Four of these keep the lower edges of a robot's chest panel flush with its side covers, with no screw in sight; 240 a year, one shape for left and right.

Use the seam's centre line on the outer skin as datum: measure depth inward, distance inboard, and height from the catch's middle. The ABS panel is 3 thick and ends 0.5 inboard of the seam.

The catch on the side cover is a bar from 7.2 to 12.2 deep, reaching 12 above and below its middle. Behind it, a slot lies open from 0.3 to 3.7 inboard. The panel is offered up 10 too high, pushed home and dropped. It should then be drawn in, with at most 0.5 of play in depth.

You have 30 inboard, 25 of depth, and free height above the catch. A tug at the panel's edge may put 50 N outward on one hook.

The drop of 10 mm suits a wedge: a prong that slides down behind the bar. ABS cements to the panel, and filament printing makes both ends of the piece without a tool.

A foot, 40 long and about 18 wide, is cemented behind the panel's edge. It ends 7.0 deep, 0.2 clear of the bar. A neck 10 long goes on to 19 deep and carries an 8 mm prong at each end; only the lower one works, but the symmetry lets one shape serve both seams. The prong narrows from 3 to 2 mm, and its front recedes from 12.2 to 14.2 deep, so it finds the slot easily and draws the panel in, until about 0.45 of play is left.

Seated 18 above the catch's middle, the prong overlaps the bar by 7, and clears it by 3 before the drop.

It is printed lying on its seam side, so layers run along the prongs. A 50 N tug, 4 mm out, gives 200 / 23 = 9 MPa.

The part in build123d (millimetres):

```python
"""Lower seam hook. Origin on the seam's centre line at the outer skin, at the hook's own middle, 18 above the catch's when seated.
-x is inboard and -z is depth; y runs along the seam, up on the robot's left and down on its right."""

import math
from functools import cache
from build123d import *

WALL = 3  # formed ABS covers
SEAM = 1  # between fixed covers
BOND = 0.2  # glue line on curved faces
BIG = 2000  # larger than any piece
SIDES = (-1, 1)  # the hook's two ends, along y
RECESS_DRAFT = 12
RECESS_R = 7
CATCH_BAR = (7.2, 12.2)
HOOK_T = 3
HOOK_DEPTH = 19
HOOK_NECK = 10
HOOK_PRONG = 8
HOOK_FOOT = (18, 40)
HOOK_PLAY = 0.2


def room(x=(-BIG, BIG), y=(-BIG, BIG), z=(-BIG, BIG)):
    """A box between limits."""
    x, y, z = sorted(x), sorted(y), sorted(z)
    return Solid.make_box(x[1] - x[0], y[1] - y[0], z[1] - z[0], Plane((x[0], y[0], z[0])))


HOOK_X = (-SEAM / 2 - HOOK_T, -SEAM / 2)


def seam_hook(reach):
    """Cemented behind the chest panel's edge, over that reach. It has a tapered prong at each end, and so suits either side."""
    face, foot, slope = WALL + BOND, CATCH_BAR[0] - HOOK_PLAY, math.tan(math.radians(RECESS_DRAFT))
    root, tip = HOOK_NECK / 2, HOOK_NECK / 2 + HOOK_PRONG
    with BuildPart() as hook:
        with BuildSketch(Plane.XZ):
            Polygon((HOOK_X[1], -face), (-reach, -face), (-reach - (HOOK_DEPTH - face) * slope, -HOOK_DEPTH), (HOOK_X[1], -HOOK_DEPTH), align=None)
            fillet(vertices().sort_by_distance((-reach, -face, 0))[0], RECESS_R - WALL)
        extrude(amount=HOOK_FOOT[1] / 2, both=True)
        for end in SIDES:
            add(room(y=(end * root, end * BIG), z=(-BIG, -foot)), mode=Mode.SUBTRACT)
            for y, thick, front in ((root, HOOK_T, CATCH_BAR[1]), (tip, HOOK_T - 1, CATCH_BAR[1] + 2)):
                with BuildSketch(Plane.XZ.offset(-end * y)), Locations((HOOK_X[1], -HOOK_DEPTH)):
                    Rectangle(thick, HOOK_DEPTH - front, align=(Align.MAX, Align.MIN))
            loft(ruled=True)
    return hook.part


@cache
def make_lower_seam_hook():
    return seam_hook(HOOK_FOOT[0])


result = make_lower_seam_hook()
```
